Rescuers lift, drag and hold a rescue boat by six handles on its HDPE hull. Each handle is made of two like halves that meet on its upright middle plane; this is the half.
- Stands on two flat round seats of the hull, 39 mm across and 156 mm apart between centres, at one height. The hull's crown lies 8.5 mm or more below them.
- A gloved hand and a 50 mm strap pass under the bar.
- The whole handle takes 1,000 N in any direction.
- No sharp edges; sun, salt water, -5 to 50 °C.
- The boat fits a locker 300 mm high; the seats are up to 195 mm above its keels.
- 3,600 halves a year.

HDPE is the hull's own material, so the handle can be hot-plate welded to it, and the halves to each other. A closed tube in the shape of a bridge would need a core that can't be drawn; split along its middle plane, each half is an open shell that leaves a simple mould, and one tool makes both.

The tube is 37 mm across, for a full grip, and fits the 39 mm seats. With a 6 mm wall its section modulus is 3,940 mm³, so 1,000 N sideways on the bar, 55 mm above the seats, gives 500 x 55 / 3,940 = 7 MPa at each foot, or 14 if one foot takes it all. HDPE yields at over 20 MPa when cool, but at only some 13 MPa at 50 °C. A strap lying against one leg puts about four fifths of its pull on that foot, 800 x 55 / 3,940 = 11 MPa. That is only about a seventh below the yield at 50 °C, so the welded handle needs a pull test at that heat. A 3 mm wall, with 2,520 mm³, would come to 17 MPa there and yield. The 6 mm wall takes about four times as long to cool in the mould, which 3,600 halves a year allow.

Under the bar there are 36.5 mm to the seats and at least 45 mm to the crown, with 119 mm between the legs. The corners bend at 34 mm radius. The top stands 73.5 mm over the seats, at most 268.5 mm above the keels, which fits the locker.

A strap passes under the bar, and so does a gloved hand, which needs about 45 mm. That sets the rise of 55 mm: with 40 mm, the bar would be 15 mm too low for the hand.

The part in build123d (millimetres):

```python
"""Handle half."""

from build123d import *

HANDLE_SPAN, HANDLE_D, HANDLE_RISE, HANDLE_BEND, HANDLE_WALL = 156, 37, 55, 34, 6  # the rise lets a gloved hand under the bar


def handle_body(wall):
    """A round bar in the shape of a bridge."""
    with BuildPart() as bar:
        with BuildLine(Plane.YZ):
            FilletPolyline((-HANDLE_SPAN / 2, 0), (-HANDLE_SPAN / 2, HANDLE_RISE), (HANDLE_SPAN / 2, HANDLE_RISE), (HANDLE_SPAN / 2, 0), radius=HANDLE_BEND)
        with BuildSketch(Plane((0, -HANDLE_SPAN / 2, 0), (0, 1, 0), (0, 0, 1))):
            Circle(HANDLE_D / 2 - wall)
        sweep()
    return bar.part


# Two like shells, hot-plate welded together and then to the hull, whose two-part mould can't form the finger hole
with BuildPart() as half:
    add(handle_body(0))
    add(handle_body(HANDLE_WALL), mode=Mode.SUBTRACT)
    split(bisect_by=Plane.YZ)

result = half.part
```
